Needed: the swinging jaw of a two-jaw clamp for glass tubes, 40,000 a year. A wing nut closes it and a spring opens it. Dimensions run from the pivot axis, with the clamp shut.

- It swings 26° on a 3.5 mm rivet between two ears 11 mm apart.
- An M4 bolt stands 25 mm ahead of the pivot, fixed square to the other jaw. It passes through this jaw; a 9 mm washer under the nut presses on the back with up to 375 N. The bolt should be pulled, not bent, at every opening.
- The surface of a 6 mm arm passes 5.8 mm from the pivot, on the other jaw's side.
- A cork pad, 23 mm wide and folded to 128°, lies inside the tip. The crest of its back is 63.3 mm ahead and 1.9 mm toward the other jaw.
- The glass pushes back with 148 N.
- Water and ethanol are wiped over it.

As the jaw swings, a flat back would meet the washer at its edge and bend the bolt. The back therefore has a hump of 13 mm radius, 1.8 mm high, under the washer. It keeps the contact within about 0.7 mm of the bolt's axis through all 26°.

The bolt needs a slot, 4.5 mm wide and 10.5 mm long, because it leans relative to the jaw. The slot weakens the back, so the side walls make the jaw about 10 mm deep there. With 148 N × 38.5 mm the stress is about 120 MPa, safe for 1.5 mm stainless 304, blanked and formed in dies.

The channel is 10.5 mm wide and runs between the ears with 0.25 mm a side. Its pivot holes are 3.7 mm. The heel's corner toward the arm is rounded to stay within 5.6 mm of the pivot, so it passes the arm when the jaw opens.

The V tip is 24 mm wide, with two beads across the fold to stiffen it.

The model, in build123d:

```python
"""Moving jaw."""

from functools import cache
from math import cos, radians, sin
from build123d import *

UP = (Align.CENTER, Align.CENTER, Align.MIN)
sheet, floor_depth, ear_r, heel_x = 1.5, 11, 5.5, 5.5
fixed_w, fixed_r, moving_w, moving_r = 14, 3, 10.5, 4
rivet_d, rivet_tail_d, rivet_play = 3.5, 2.5, 0.2  # its shoulder keeps the ears apart while the tail is set
tip_w, tip_front, tip_rear, tip_bend, tip_r = 24, 15.5, 13.5, 52, 5
bead_y, bead_r, bead_h, bead_len = 7, 2.3, 0.6, 8
back_angle, back_h = 14, 12
fixed_tip = Pos(-63.5, 0, 16.7) * Rot(0, 3, 0)
moving_tip = Pos(-63.5, 0, 0.1) * Rot(0, -6, 0)
fixed_back = Pos(0, 0, floor_depth + sheet)
moving_back = Rot(0, -back_angle, 0) * Pos(0, 0, back_h)
fixed_edge = [(-44, 6, 10), (-7, 2.5, 2), (-4, -ear_r, 5), (heel_x, -ear_r, 5), (heel_x, 8, 4), (heel_x - 2, 14, 0)]  # the walls from the side: x, z, radius
moving_edge = [(-43, -6.3, 10), (-11, 0.7, 3), (-5, -4.5, 4), (heel_x, -4.5, 4), (heel_x, 9, 8), (heel_x - 3, 15, 0)]
hump_x, hump_r, hump_h, hump_blend = -25, 13, 1.8, 4  # a hump on the moving jaw's back meets the washer on the bolt's axis at any opening
slot_from, slot_to, slot_w = -32.5, -22, 4.5


def vee(depth, front, rear):
    """Ends and crest of a jaw's V, depth under its outer face."""
    lean = radians(tip_bend / 2)
    return [(-front * cos(lean) + depth * sin(lean), -front * sin(lean) - depth * cos(lean)), (0, -depth / cos(lean)),
            (rear * cos(lean) - depth * sin(lean), -rear * sin(lean) - depth * cos(lean))]


@cache
def jaw_form(fixed, depth):
    """All that lies depth or more under a jaw's outer face: a V with two beads, and a channel that runs out into it."""
    tip, back, width, r = (fixed_tip, fixed_back, fixed_w, fixed_r) if fixed else (moving_tip, moving_back, moving_w, moving_r)
    with BuildPart() as plate:
        with BuildSketch(Plane.XZ) as s:
            front, crest, rear = vee(depth, 30, 100)
            Polygon(rear, crest, front, (front[0], -60), (rear[0], -60), align=None)
            fillet(s.vertices().sort_by(Axis.Y)[-1], tip_r - depth)
        extrude(amount=tip_w, both=True)
        with BuildLine(Plane.XZ) as line:
            FilletPolyline(*vee(bead_r - bead_h, bead_len, bead_len - 2), radius=tip_r - bead_r + bead_h)
        with Locations((0, bead_y, 0), (0, -bead_y, 0)):
            add(round_bar(line.wire(), bead_r - depth, (0, 1)))
    with BuildPart() as channel:
        with BuildSketch(Plane.XZ) as s:
            Polygon((-64, -depth), (-64, -50), (16, -50), (16, -depth), align=None)
            if not fixed:
                with Locations((hump_x, hump_h - hump_r)):
                    Circle(hump_r - depth)
                fillet(s.vertices().filter_by_position(Axis.X, hump_x - hump_r, hump_x + hump_r), hump_blend + depth)
        extrude(amount=width / 2 - depth, both=True)
        fillet(channel.edges().filter_by(Plane.XZ).filter_by_position(Axis.Z, -hump_r, hump_r), r - depth)
    with BuildPart() as p:
        add([plate.part.moved(tip), channel.part.moved(back)])
    return p.part


def round_bar(path, r, domed=()):
    """A round bar along a path, with a half ball on each end named (0, 1)."""
    with BuildPart() as p:
        with BuildSketch(Plane(path @ 0, x_dir=(0, 1, 0), z_dir=path % 0)):
            Circle(r)
        sweep(path=path)
        for end in domed:
            with Locations(Plane(path @ end, x_dir=(0, 1, 0), z_dir=(path % end) * (2 * end - 1))):
                Sphere(r, arc_size1=0, align=None)
    return p.part


def pivot_holes(fixed):
    """In a jaw's walls at -y and +y."""
    return (rivet_tail_d if fixed else rivet_d) + rivet_play, rivet_d + rivet_play


def jaw(fixed):
    """A pressed jaw with its outer face up, trimmed from above and from the side."""
    tip, edge, width = (fixed_tip, fixed_edge, fixed_w) if fixed else (moving_tip, moving_edge, moving_w)
    front, _, rear = ((tip * Pos(x, 0, z)).position for x, z in vee(sheet / 2, tip_front, tip_rear))
    with BuildPart() as p:
        add(jaw_form(fixed, 0))
        add(jaw_form(fixed, sheet), mode=Mode.SUBTRACT)
        with BuildSketch() as plan:
            half = [(front.X, tip_w / 2), (rear.X, tip_w / 2), (rear.X, width / 2), (2 * heel_x, width / 2)]
            Polygon(*[(x, -y) for x, y in half], *reversed(half), align=None)
            fillet(plan.vertices().filter_by_position(Axis.X, front.X, rear.X + 1), 1.5)
        extrude(amount=40, both=True, mode=Mode.INTERSECT)
        with BuildSketch(Plane.XZ) as side:
            Polygon((0, 25), (front.X - 1, 25), (front.X - 1, front.Z - 5), (rear.X + 1, rear.Z - 2), *[corner[:2] for corner in edge], align=None)
            for x, z, r in edge[:-1]:
                fillet(side.vertices().sort_by_distance((x, z))[0], r)
        extrude(amount=tip_w, both=True, mode=Mode.INTERSECT)
        for side, d in zip((Plane.XZ, Plane.ZX), pivot_holes(fixed)):
            with Locations(side):
                Cylinder(d / 2, width, align=UP, mode=Mode.SUBTRACT)
    return p.part


with BuildPart() as p:
    add(jaw(False))
    with BuildSketch():
        with Locations(((slot_from + slot_to) / 2, 0)):
            SlotOverall(slot_to - slot_from, slot_w)
    extrude(amount=20, mode=Mode.SUBTRACT)

result = p.part
```
